At the rear of a stepper's stator, in a 40 °C enclosure, 30,000 parts a year must insulate eight coils, anchor their ends and a board, and keep chips out round the socket. In mm, out from the axis and back from the stack's rear face: the stack's flat sides 21 out; a rotor 26 across, let in from the front and ending 0.65 inside the stack; poles every 45°, up to 4.3 wide coated, between slots reaching 19 out, 20.6 in their outer corners midway between the poles, and opening 3.1 to the bore; on each, 0.63 wire from 14.4 to 18.6 out, wound 3.3 high, its ends wrapped twice round two 0.64 square pins, 13.15 out, 3 either side and 0.8 to 5.8 back. The board's face lies 4.5 back and carries, on one pole's line, a 13.9 x 4.8 header, 21.3 to 27.3 out, with a plug key 7.8 wide and 0.35 proud; the rear cap leaves an octagon 39.2 across flats and a window, 16.7 wide, narrowing 3° a side to 5.5 back.

Insulation, pin posts and socket cover come out of one mould, in glass-filled nylon.

- **Saddles** 0.8 mm thick cover the pole ends, with 0.7 mm rounded edges for the wire to bend round.
- **Flanges** stand 4.2 mm high, because the end turns reach 0.8 + 3.3 = 4.1 mm. The inner ones drop to 2.7 mm beside the pins, so the coil ends can cross.
- **Posts** are also 2.7 mm high. That leaves 1.8 mm up to the board for two wraps, 2 x 0.63 = 1.26 mm. Only the square pins' corners bite into the 0.8 mm round holes.
- **Four stand-offs** set the board at 4.5 mm.
- **Eight dowels** locate the part in the slots' outer corners. They run 1.5 mm up inside the outer flange, which they overlap by at most 0.2 mm.
- **The hood** clears the header by at least 0.1 mm and follows the window's taper with 0.1 mm a side, too little for chips. A notch in its roof admits the plug's key.

CAD program (build123d, mm):

```python
"""Rear insulator.

z = 0 is the stack's rear face, and back is -z. LEDGE_H, TERMINAL_Z and SOCKET_Z
are heights above the motor's rear face, which lies REAR_H behind the stack's.
"""

from math import cos, pi, radians, tan
from build123d import *

FRAME = 42
REAR_H = 8
LEDGE_H = 2.5
HOOD_W, HOOD_RISE, HOOD_R, MOUTH_X = 16.5, 1.2, 0.7, -27.3  # the socket's hood ends HOOD_GAP short of the window's end and rises past the stack's rear face
HOOD_GAP = 0.1
CORE_DRAFT = 3
POLES = 8
POLE_W = 3.9
SHOE_R = 14.2
YOKE_R = 19
OPENING = 3.1
EPOXY = 0.2  # room for the slots' coat
WALL, WALL_DRAFT, FLANGE_R, FLANGE_T, FLANGE_H, SADDLE_R = 0.8, 0.5, 19.5, 0.9, 4.2, 0.7  # insulators
COIL_FROM, COIL_TO = SHOE_R + EPOXY, FLANGE_R - FLANGE_T
COIL_R, COIL_W = (COIL_FROM + COIL_TO) / 2, COIL_TO - COIL_FROM
DOWEL_D, DOWEL_L, STANDOFF_D, STANDOFF_R = 1.3, 3, 1.4, 13.6
TERMINAL_L = 5
TERMINAL_OUT = 0.3
POST_D, POST_H, POST_HOLE = 2.4, 2.7, 0.8  # only a pin's corners bite into its post
BOARD_T = 1
PAD_X = 13.15
PAD_Y = 3
HEADER_W = 13.9
HEADER_H = 4.8
WAY_PITCH = 2
PLUG_IN = 4.5
KEY_W = 8
TERMINAL_Z = LEDGE_H - TERMINAL_OUT
SOCKET_Z = LEDGE_H + BOARD_T + HEADER_H / 2
UP = (Align.CENTER, Align.CENTER, Align.MIN)
OUTWARD = (Align.MIN, Align.CENTER)
CUT = Mode.SUBTRACT
TERMINALS = [(PAD_X, -PAD_Y), (PAD_X, PAD_Y)]
POLE_ANGLES = range(0, 360, 360 // POLES)


def disc(d, z0, z1, mode=Mode.ADD):
    """A round boss or hole between two heights."""
    with Locations((0, 0, (z0 + z1) / 2)):
        Cylinder(d / 2, abs(z1 - z0), mode=mode)


def drafted(d, z0, z1, mode=Mode.ADD):
    """A boss or cored hole with draft, d across at z0 and narrowing toward z1."""
    length = abs(z1 - z0)
    with Locations(Plane((0, 0, z0), z_dir=(0, 0, z1 - z0))):
        Cone(d / 2, d / 2 - length * tan(radians(CORE_DRAFT)), length, align=UP, mode=mode)


def octagon(apothem, mode=Mode.ADD):
    RegularPolygon(apothem, POLES, major_radius=False, rotation=180 / POLES, mode=mode)


def slot_openings():
    """The gaps between the shoes, which let the winding needle in; it is 1.2 across."""
    with BuildSketch() as openings:
        with PolarLocations(SHOE_R, POLES, 180 / POLES):
            Rectangle(YOKE_R - SHOE_R, OPENING)
    return openings.sketch


def make_front_insulator():
    """Saddles, flanges and dowels, which are alike at both ends of the stack.

    Lies on the stack's end at z = 0, with its dowels toward +z.
    """
    with BuildPart() as insulator:
        for outside in (FLANGE_R, COIL_FROM):  # two flanges retain the coils
            with BuildSketch(-Plane.XY):
                octagon(outside)
            extrude(amount=FLANGE_H, taper=WALL_DRAFT)
            with BuildSketch(-Plane.XY):
                octagon(outside - FLANGE_T)
            extrude(amount=FLANGE_H, taper=-WALL_DRAFT, mode=CUT)
        with BuildSketch([Plane.YZ.rotated((0, 0, a)).offset(COIL_R) for a in POLE_ANGLES]):  # saddles
            RectangleRounded(POLE_W + 2 * EPOXY, 2 * WALL, SADDLE_R)
            split(bisect_by=Plane.XZ)
        extrude(amount=(COIL_W + WALL) / 2, both=True)
        with BuildSketch(-Plane.XY):
            add(slot_openings())
        extrude(amount=FLANGE_H, taper=-WALL_DRAFT, mode=CUT)
        with PolarLocations((YOKE_R - EPOXY - DOWEL_D / 2) / cos(pi / POLES), POLES, 180 / POLES):  # dowels in the slots' corners
            drafted(DOWEL_D, 0, DOWEL_L)
            drafted(DOWEL_D, 0, -DOWEL_L / 2)
    return insulator.part


def hood_channel():
    """The room inside the hood, for the header and the board's tongue."""
    with BuildPart() as channel:
        with BuildSketch(-Plane.XY.offset(SOCKET_Z + HEADER_H / 2 + HOOD_GAP - REAR_H)), Locations((MOUTH_X, 0)):
            Rectangle(2 * (-MOUTH_X - COIL_TO), HEADER_W + 2 * HOOD_GAP)
        extrude(amount=REAR_H, taper=-WALL_DRAFT)
    return channel.part


def socket_hood():
    """Grows out of the rear insulator: it covers header and board, and shuts the rear cap's window."""
    with BuildPart() as hood:
        for plane, back, height in ((Plane.XY, FRAME / 2 + HOOD_GAP, HOOD_RISE), (-Plane.XY, COIL_TO + EPOXY, REAR_H - LEDGE_H - HOOD_GAP)):
            with BuildSketch(plane), Locations((MOUTH_X, 0)):
                Rectangle(-MOUTH_X - back, HOOD_W, align=OUTWARD)
            extrude(amount=height, taper=CORE_DRAFT)
        levels = hood.edges().group_by(Axis.Z)
        fillet([*levels[-1].sort_by(Axis.X)[1:], levels[0].sort_by(Axis.X)[0]], HOOD_R)
        add(hood_channel(), mode=CUT)
        with BuildSketch(), Locations((MOUTH_X, 0)):  # notch for the plug's key
            Rectangle(2 * (PLUG_IN + HOOD_GAP), KEY_W + WAY_PITCH)
        extrude(amount=HOOD_RISE, taper=-CORE_DRAFT, mode=CUT)
    return hood.part


board = LEDGE_H + BOARD_T - REAR_H
with BuildPart() as insulator:
    add(make_front_insulator())
    with BuildSketch(Plane.XY.offset(-POST_H)):  # the inner flanges' ends are lowered, and the coils' ends pass over them
        with PolarLocations(PAD_X, POLES), GridLocations(0, 2 * PAD_Y + POST_D, 1, 2):
            Rectangle(2 * POST_D, 2 * POST_D + EPOXY)
    extrude(amount=POST_H - FLANGE_H, mode=CUT)
    with PolarLocations(0, POLES), Locations(TERMINALS):  # posts for the terminal pins
        disc(POST_D, 0, -POST_H)
        disc(POST_HOLE, -POST_H, TERMINAL_Z + TERMINAL_L - REAR_H, CUT)
    with PolarLocations(STANDOFF_R, POLES // 2, 360 / POLES):  # stand-offs for the board
        disc(STANDOFF_D, 0, board)
    add(socket_hood())

result = insulator.part
```
